Slim posts at the two front corners of a portable rack keep stacked microplates from sliding out, and swing aside for loading. From the rack's centre and foot (y to the back), plate ends stand at x = ±63.88 mm, and below z = 47 the plates run behind a fixed stop whose inner face is at y = -43.2; from there to the rack's top at z = 682 the post takes over, carried by two arms with outer faces at x = ±75 and M3 threads at y = -37, z = 101 and 631, which turn 6.5° outward about (±77.5, 37). Only the lower arm is latched, a thumb pushes the post itself with up to 1 N, it is wiped with 70% ethanol, and 800 are needed a year, half for each side.

Only the lower arm latches, so the post itself must keep its top in place. A bent angle of 1.5 mm 304, 18 mm across the front and 9 mm deep, does this: 1 N sideways at the top, 581 mm above the lower screw, bends it 581³ / (3 × 193,000 × 1,270) = 0.27 mm.

The front face reaches in to x = 58.5, which covers 5.4 mm of each plate's end. Opened by 6.5°, that edge moves about 9 mm outward and clears the plates by nearly 4 mm.

The inner face lies at y = -43.5, 0.3 mm farther from the plates than the fixed stop's, so a rising plate doesn't catch on the post's lower end. That end starts 3 mm above the stop.

The screw holes lie too near the 9 mm leg's edge to fit inside it, so round 9 mm ears surround them. They are 265 mm either side of the middle, and the same part turned end for end fits the other side. Laser cutting and one bend make it, and polishing leaves it easy to wipe.

The part in CadQuery (millimetres):

```python
"""Door, the right-hand post: x and y are the rack's, and z = 0 is the post's middle, 366 mm above the rack's foot."""

import cadquery as cq

CLEAR = {2.5: 2.9, 3: 3.4, 4: 4.5, 5: 5.5}  # clearance holes
RACK_H = 682
WALL_T = 1.5
SHAFT_Y = 43.2
LINK_Z = 631
DOOR_X, DOOR_W, DOOR_SIDE, DOOR_L, DOOR_SCREW_Y = 76.5, 18, 9, 632, -37
DOOR_Y, DOOR_Z = -SHAFT_Y - 0.3, RACK_H - DOOR_L / 2  # the door stands back from the stop support, so that no rising plate catches
DOOR_SCREWS = [(DOOR_SCREW_Y, z) for z in (2 * DOOR_Z - LINK_Z, LINK_Z)]


def shifted(points, x, y):
    return [(x + u, y + v) for u, v in points]


x, y, screws = DOOR_X - WALL_T, DOOR_Y - WALL_T, shifted(DOOR_SCREWS, 0, -DOOR_Z)
door = (
    cq.Workplane("XY")
    .moveTo(DOOR_X - DOOR_W, y)
    .lineTo(DOOR_X - 2 * WALL_T, y)
    .tangentArcPoint((DOOR_X, y + 2 * WALL_T), relative=False)
    .lineTo(DOOR_X, y + DOOR_SIDE)
    .lineTo(x, y + DOOR_SIDE)
    .lineTo(x, y + 2 * WALL_T)
    .tangentArcPoint((x - WALL_T, DOOR_Y), relative=False)
    .lineTo(DOOR_X - DOOR_W, DOOR_Y)
    .close()
    .extrude(DOOR_L / 2, both=True)
)

side = cq.Workplane("YZ", origin=(x, 0, 0)).pushPoints(screws)
door = door.union(side.circle(9 / 2).extrude(WALL_T))  # ears for the arms
door = door.cut(side.circle(CLEAR[3] / 2).extrude(WALL_T))

result = door
```
